This pin anchors the telescope cylinder inside a glass lifter's boom.

Interfaces, along the pin from the boom's near face:
- Boom tube: 120 wide outside, walls 8 thick, with a reamed 25 mm hole in each.
- Cylinder eye: 25 bore, 103 wide, centred between the walls.
- Near end: closed by a 35 mm cap, 6 thick, with a countersunk M6 × 16 screw.
- Far end: must not pass through the wall. There is room within 40 mm of the axis.

Load: 50 mm piston at the relief pressure of 21 MPa, 41 kN along the boom. The cylinder stays parallel to the boom and does not swing.

Service: drawn out sideways from the far side, by hand tools. Outdoors. 200 a year.

Two sections share the 41 kN. At 24.94 mm diameter they have 977 mm² together, so the shear is 42 MPa. Bending weighs more. The walls' middles are 112 mm apart, and if the eye pressed evenly over its 103 mm, the moment would be 20.5 kN × (56 − 25.75) mm = 620 N m. On a section modulus of 1523 mm³ that is 407 MPa, against a yield of about 750 MPa for quenched and tempered 42CrMo4. The stiff eye presses hardest near its ends, which lowers the true figure. The 8 mm walls see 41 kN / (2 × 8 × 25) = 103 MPa of bearing pressure.

The pin is turned from quenched and tempered 42CrMo4, induction hardened and ground. Hardness guards the surface against fretting in the eye, and 0.06 mm of play lets the pin be drawn out. Zinc plating protects it. The hardened skin takes up hydrogen in the plating bath and could crack under load, so the pin is baked within four hours of plating, at 190 to 200 °C for at least eight hours.

The shank is 120 mm long, flush with the boom's near face, where an M6 thread 14 deep takes the cap's screw. At the far end a head, 35 across and 5 thick, stops against the wall. Since the cylinder does not swing, nothing turns the pin, and the head needs no locking screw. One-millimetre chamfers ease it through eye and walls.

CAD program (build123d, mm):

```python
"""Reach base pin."""

from math import radians, tan
from build123d import *

PITCH = {3: 0.5, 4: 0.7, 5: 0.8, 6: 1, 8: 1.25, 10: 1.5, 12: 1.75, 16: 2, 20: 2.5}
CLEAR = {3: 3.2, 4: 4.5, 5: 5.5, 6: 6.6, 8: 9, 10: 11, 12: 13.5, 16: 17.5}
RUNNING = 0.06
LEAD_IN = 1
CAP_THREAD = 22
SUNK_HEAD = 2.24  # ISO 10642 head, in thread diameters
KEEPER = 5
KEEPER_EDGE = 7
PIN_HEAD = 5
BOOM_TUBE = (120, 180, 8)
PIN_D = 25
DOWN = Rot(180, 0, 0)


def outline(*corners):
    """A face through corners (u, v), or (u, v, radius) where the corner is rounded."""
    face = Face(Wire.make_polygon([(u, v, 0) for u, v, *_ in corners]))
    for u, v, *radius in corners:
        if radius:
            face = face.fillet_2d(radius[0], [face.vertices().sort_by_distance((u, v, 0))[0]])
    return face if face.normal_at().Z > 0 else -face


def spun(*profile):
    """The half section (radius, z) of a round piece, ready to be revolved about z."""
    return Plane.XZ * outline(*profile)


def tapped(size, depth, *places):
    """Blind threads, with the tap drill three pitches deeper."""
    core, floor = (size - PITCH[size]) / 2, depth + 3 * PITCH[size]
    hole = Solid.revolve(spun((0, 0), (size / 2, 0), (size / 2, -depth), (core, -depth), (core, -floor), (0, -floor - core / tan(radians(59)))), 360, Axis.Z)
    add([place * hole for place in places], mode=Mode.SUBTRACT)


SMALL_CAP, LARGE_CAP = (6, 6, 14), (10, 10, CAP_THREAD)  # thickness, screw and depth of its thread


def cap_of(d):
    return SMALL_CAP if d <= PIN_D else LARGE_CAP


d = PIN_D
grip = BOOM_TUBE[0]
kept = False

r, head, top, c = (d - RUNNING) / 2, d / 2 + (2 * KEEPER_EDGE if kept else 5), grip + PIN_HEAD, LEAD_IN
with BuildPart() as p:
    revolve(spun((0, 0), (r - c, 0), (r, c), (r, grip), (head, grip), (head, top - c), (head - c, top), (0, top)), Axis.Z)
    tapped(*cap_of(d)[1:], DOWN)
    if kept:
        with Locations((d / 2 + KEEPER_EDGE, 0, top)):
            CounterSinkHole(CLEAR[KEEPER] / 2, SUNK_HEAD * KEEPER / 2, counter_sink_angle=90)

result = p.part
```
